We need a hub that joins a track's drive wheel to its shaft on an inspection robot. Distances run outward from the shaft's shoulder.

The shaft is 20 mm, with a 6 mm key 22 mm long, and the shoulder is 25 mm across. The 20 mm seat ends at 25 mm, and a washer 30 mm across, under the end nut, must clamp the hub against the shoulder. The wheel is an aluminium disc from 7 to 19 mm, with a 34 mm bore and five M5 threads on a 56 mm circle. A fixed housing ends 2 mm behind the shoulder.

The wheel already hangs in the belt when the hub goes in, so the hub has to enter from outside. Peak torque is 70 N m in both directions. It stands in salt spray. Make it for 24 a year.

The key decides the material. At 70 N m it presses with 70 / 0.010 = 7 kN on about 2.4 × 16 mm of keyway, or roughly 180 MPa. That is too close to aluminium's yield for a load that reverses, and to that of 316 stainless. 420 stainless is strong enough but rusts in salt spray, so I take duplex stainless 1.4462, which yields at 450 MPa.

To enter from outside, the hub has a 33.96 mm sleeve that slides through the wheel's 34 mm bore and centres it. A 7 mm flange stays outside. It has a 46 mm core and five lobes, 17 mm wide, one for each screw; 5 mm fillets join them. Each screw carries 70 / 0.028 / 5 = 500 N.

The hub is 26 mm long, 1 mm more than the shaft's seat, so the washer clamps the hub. It is turned in two chuckings, the lobes are milled and the keyway is broached.

The model, in CadQuery:

```python
"""Star hub. z runs outward from the robot's middle; the shaft's shoulder lies at z = 219."""

import math
import cadquery as cq

FIT = 0.04  # comes off a shaft that slides into its bore
LEAD_IN = 0.5
CLEAR = {3: 3.4, 4: 4.5, 5: 5.5, 6: 6.6, 8: 9}  # ISO 273 medium

GAUGE = 232
WEB_T = 10
SPROCKET_T = 12
DRIVE_NOSE = 217
HUB_T = 8
HUB_OUT = GAUGE + WEB_T / 2 + HUB_T
STAR_IN = DRIVE_NOSE + 2
STAR_OUT = HUB_OUT
STAR_SLEEVE = 34
STAR_T, STAR_CIRCLE, STAR_LOBE, STAR_CORE = STAR_OUT - GAUGE - SPROCKET_T / 2, 56, 17, 23


def keyway(d, width, z):
    """DIN 6885 keyway in a hub of that bore, toward +x."""
    return (
        cq.Workplane("XY", origin=(0, 0, z[0]))
        .rect(keyway_top(d, width), width)
        .extrude(z[1] - z[0])
        .translate((keyway_top(d, width) / 2, 0, 0))
    )


def keyway_top(d, width):
    return d / 2 + 0.4 * width + 0.3


plate = cq.Workplane("XY", origin=(0, 0, STAR_OUT - STAR_T))
star = plate.circle(STAR_CORE).extrude(STAR_T)
lobe = (
    plate.center(STAR_CIRCLE / 2 - STAR_LOBE / 2, 0)
    .slot2D(2 * STAR_LOBE, STAR_LOBE)
    .extrude(STAR_T)
)
for k in range(5):
    star = star.union(lobe.rotate((0, 0, 0), (0, 0, 1), 360 * k / 5))
star = (
    star.edges("|Z")
    .filter(lambda e: abs(math.hypot(e.Center().x, e.Center().y) - STAR_CORE) < 0.01)
    .fillet(5)
)

sleeve = (
    cq.Workplane("XY", origin=(0, 0, STAR_IN))
    .circle((STAR_SLEEVE - FIT) / 2)
    .extrude(STAR_OUT - 2 - STAR_IN)
)
bore = cq.Workplane("XY", origin=(0, 0, STAR_IN)).circle(20 / 2).extrude(STAR_OUT - STAR_IN)
screw_holes = (
    plate.polarArray(STAR_CIRCLE / 2, 0, 360, 5)
    .circle(CLEAR[5] / 2)
    .extrude(STAR_T)
)

hub = (
    sleeve.union(star)
    .cut(bore)
    .faces("<Z")
    .edges()
    .chamfer(LEAD_IN)
    .cut(keyway(20, 6, (STAR_IN, STAR_OUT)))
    .cut(screw_holes)
)

result = hub
```
